- Holds a robot's road wheel at its distance from the side plate. An M4 axle screw runs through it and clamps it with about 1,000 N.
- One end bears on the flat plate, around a 4.3 mm hole; at the rear wheel this is a slot of that width, along the robot.
- The other end, 15.5 mm away, bears on the inner ring of the wheel's ball bearing: 4 mm bore, 5.6 mm outside.
- The wheel turns around that end. Its hub begins 1.3 mm before the ring's face, with a 9.3 mm opening.
- The wheel presses sideways on the axle with up to 32.5 N from the ground, 30 mm from the plate. At the front and rear wheels the track pulls there with up to 75 N when it jams: the stalled motor's 0.93 N m, on a sprocket of 24.6 mm radius, puts 38 N in each of the two runs. At the rear wheel this pull lies along the slot. The joint at the plate must not open.
- Indoor floors, dust, some damp. 20,000 needed a year.

The foot has to resist tilting. The wheel's load makes 32.5 × 30 = 975 N mm at the plate. A plain foot, as wide as the 9 mm body and with a 0.3 mm chamfer, would bear on a ring from 4.3 to 8.4 mm across. Under 1,000 N that stays closed up to 1,300 N mm. Over the rear wheel's slot it would bear no less of an upward load.

That is enough for the middle wheels only. At the front and rear wheels a jammed track makes 75 × 30 = 2,250 N mm, and along the slot a plain foot stays closed only up to about 780 N mm with the axle in mid-slot. The foot is therefore a flange 16 mm across and 3 mm thick, hollowed 0.3 mm deep to 13 mm across. With its chamfer it bears on a ring from 13 to 15.4 mm across. A bare nut would draw the 2 mm plate into the hollow, so the side plate's designer is asked for a steel collar under the nut, on the plate's inner side: 16 mm across, 3 mm thick and hollowed alike, with a 4.1 mm bore. The 60 mm axle screw is long enough for it. Gripped between those rings, the joint stays closed up to about 2,500 N mm, even with the axle at the slot's end.

At the wheel end the 9 mm body would press on the bearing's outer ring, which turns. A 45° cone therefore takes it down to a nose 5.6 mm across and 1.5 mm long. Only the nose enters the hub's opening, and it touches the inner ring alone. The nose's face, 7.3 mm² around its lead-in chamfer, carries 137 MPa from the clamp. The wheel's load, 14.5 mm further out, adds up to 54 MPa, or 125 from the pull of a jammed track; aluminium 6061-T6 yields at about 275.

The shape is round with one through bore of 4.1 mm, so it is turned and drilled from 16 mm bar, hollowed at the foot and faced to 15.5 mm. Black anodising protects it from damp.

The part in build123d (millimetres):

```python
"""Axle stand-off. Holds the wheel off the plate; its nose bears on the inner ring only."""

from build123d import *

PLATE_X = 78  # outer face
INNER_FACE_X = 89
BEARING_RING = 5.6
INNER_SEAT = 4.5
AXLE_BORE, STANDOFF_D, STANDOFF_NOSE, STANDOFF_CONE = 4.1, 9, 1.5, 1.7
FOOT_D, FOOT_T, HOLLOW_D, HOLLOW_DEPTH = 16, 3, 13, 0.3  # bears on its outer ring, so that a jammed track cannot tilt it
INNER_BEARING_X = INNER_FACE_X + INNER_SEAT
STANDOFF_L = INNER_BEARING_X - PLATE_X
CHAMFER = 0.3

shoulder = STANDOFF_L - STANDOFF_NOSE
with BuildPart() as standoff:
    with BuildSketch(Plane.XZ):
        Polygon((AXLE_BORE / 2, HOLLOW_DEPTH), (HOLLOW_D / 2, HOLLOW_DEPTH), (HOLLOW_D / 2, 0), (FOOT_D / 2 - CHAMFER, 0), (FOOT_D / 2, CHAMFER),
                (FOOT_D / 2, FOOT_T), (STANDOFF_D / 2, FOOT_T), (STANDOFF_D / 2, shoulder - STANDOFF_CONE),
                (BEARING_RING / 2, shoulder), (BEARING_RING / 2, STANDOFF_L), (AXLE_BORE / 2 + CHAMFER, STANDOFF_L), (AXLE_BORE / 2, STANDOFF_L - CHAMFER), align=None)
    revolve(axis=Axis.Z)

result = standoff.part
```
